This compound gear is the first reduction after a servo's motor; it spins freely on a fixed, greased 1.5 mm steel pin at about 3,000 rpm and carries 0.02 N m at stall. Taking its underside as zero, it is driven by a 10-tooth brass pinion (module 0.3, 20°, shift 0.4, tip 3.84 mm) that spans −0.15 to 2.25 mm, and drives a 50-tooth wheel (module 0.3, shift −0.73, tip 15.3 mm, root 13.96 mm) lying from 1.45 to 3.15 mm, both on one axis 9.3 mm away. It rests on a fixed pad 3.9 mm across, the next gear on the pin rests on it at 3.6 mm, the space round it is 16.5 mm across, and the yearly need is 100,000.

At 9.3 mm centres and module 0.3 each pair has 62 teeth, so the wheel gets 52 and the pinion 12. The wheel is 1.0 mm thick, which leaves 0.45 mm to the driven wheel above it. The pinion fills the height up to 3.6 mm.

The pinion's teeth see only 0.02 N m / 1.8 mm = 11 N, so unfilled acetal is strong enough. It slides well on steel and hardly swells, which keeps such fine teeth running free. Shifting the pinion's profile out by 0.5 avoids undercut and thickens its roots.

Both rows of teeth and the bore are formed in one half of the mould, so they stay concentric. The bore is then sized to 1.53 mm, for 0.03 mm of play on the pin. The gate sits in a dimple 0.3 mm deep in the underside, where its scar can't rub. The pinion's upper tips are chamfered 0.2 mm to slide into mesh.

The part in CadQuery (millimetres):

```python
"""First gear."""

import math
import cadquery as cq


class Teeth:
    def __init__(self, module, count, shift, tip_d, root_d):
        self.module = module
        self.count = count
        self.shift = shift
        self.tip_d = tip_d
        self.root_d = root_d


LEAD_IN = 0.3  # chamfer at seats and sockets
DECK_Z = 23.0
PRESSURE_ANGLE = 20
FIRST_WHEEL = Teeth(0.3, 52, -0.76, 15.92, 14.56)
FIRST_PINION = Teeth(0.3, 12, 0.5, 4.48, 3.14)
WHEEL_GAP = 0.45
FIRST_WHEEL_T = 1.0
SECOND_WHEEL_T = 1.7
FIRST_Z = DECK_Z + 0.3
SECOND_Z = FIRST_Z + FIRST_WHEEL_T + WHEEL_GAP
THIRD_Z = SECOND_Z + SECOND_WHEEL_T + WHEEL_GAP  # the next gear on the pin begins here
FIRST_H = THIRD_Z - FIRST_Z
TOOTH_LEAD_IN = 0.2  # at the pinions' ends, which slide into mesh
DIMPLE_D = 1.6
DIMPLE_DEPTH = 0.3
FIRST_DIMPLE_X = 3.4
GEAR_BORE = 1.53


def polar(radius, angle):
    return radius * math.cos(angle), radius * math.sin(angle)


def gear_outline(teeth, z, first_tooth=0.0):
    """Involute spur teeth with full round roots, at height z; one tooth points at first_tooth degrees."""
    pressure, step = math.radians(PRESSURE_ANGLE), 2 * math.pi / teeth.count
    base_r, tip_r, root_r = teeth.module * teeth.count / 2 * math.cos(pressure), teeth.tip_d / 2, teeth.root_d / 2
    half_at_base = (math.pi / 2 + 2 * teeth.shift * math.tan(pressure)) / teeth.count + math.tan(pressure) - pressure

    def flank(roll):
        """Radius and half angle of the tooth, where the involute has unrolled so far."""
        return base_r * math.hypot(1, roll), half_at_base - roll + math.atan(roll)

    def root_under(roll):
        """The lowest radius of the arc that touches both flanks of a gap there."""
        slope = step / 2 - half_at_base + roll
        return base_r * (1 / math.cos(slope) - math.tan(slope) + roll)

    tip_roll = math.sqrt((tip_r / base_r) ** 2 - 1)
    foot_roll = min((tip_roll * k / 500 for k in range(500)), key=lambda roll: abs(root_under(roll) - root_r))
    spots = [flank(math.sqrt(foot_roll ** 2 + (tip_roll ** 2 - foot_roll ** 2) * (k / 5) ** 1.5)) for k in range(6)]
    foot_r, foot_half = spots[0]
    outline = cq.Workplane("XY", origin=(0, 0, z))
    for k in range(teeth.count):
        middle = math.radians(first_tooth) + k * step
        rising = [polar(r, middle - half) for r, half in spots]
        falling = [polar(r, middle + half) for r, half in reversed(spots)]
        outline = (
            outline.spline(rising)
            .threePointArc(polar(tip_r, middle), falling[0])
            .spline(falling)
            .threePointArc(polar(root_r, middle + step / 2), polar(foot_r, middle + step - foot_half))
        )
    return outline.close()


def gap_at(teeth, angle):
    """The tooth angle that puts a gap at this angle."""
    return angle + 180 / teeth.count


def turned(points):
    """A closed (radius, z) outline, revolved about the upright axis."""
    return cq.Workplane("XZ").polyline(points).close().revolve(360, (0, 0), (0, 1))


def socket(diameter, mouth, floor):
    """A straight hole from mouth to floor, with its lead-in."""
    r, way = diameter / 2, math.copysign(1, floor - mouth)
    return turned([(0, mouth), (r + LEAD_IN / 2, mouth), (r, mouth + way * LEAD_IN), (r, floor), (0, floor)])


def tip_chamfer(teeth, end, way, size=TOOTH_LEAD_IN):
    """What a lead-in takes off the tips at the end face, which looks up (way 1) or down (-1)."""
    tip = teeth.tip_d / 2
    return turned([(tip + 0.1, end), (tip - size, end), (tip + 0.1, end - way * (size + 0.1))])


wheel = gear_outline(FIRST_WHEEL, 0, gap_at(FIRST_WHEEL, -90)).extrude(FIRST_WHEEL_T)
pinion = gear_outline(FIRST_PINION, FIRST_WHEEL_T, -90).extrude(FIRST_H - FIRST_WHEEL_T)
dimple = cq.Solid.makeCone(DIMPLE_D / 2 + 0.1, DIMPLE_D / 2, DIMPLE_DEPTH, pnt=cq.Vector(FIRST_DIMPLE_X, 0, 0))

result = (
    wheel.union(pinion)
    .cut(tip_chamfer(FIRST_PINION, FIRST_H, 1))
    .cut(socket(GEAR_BORE, FIRST_H, 0))
    .cut(cq.Workplane(obj=dimple))
)
```
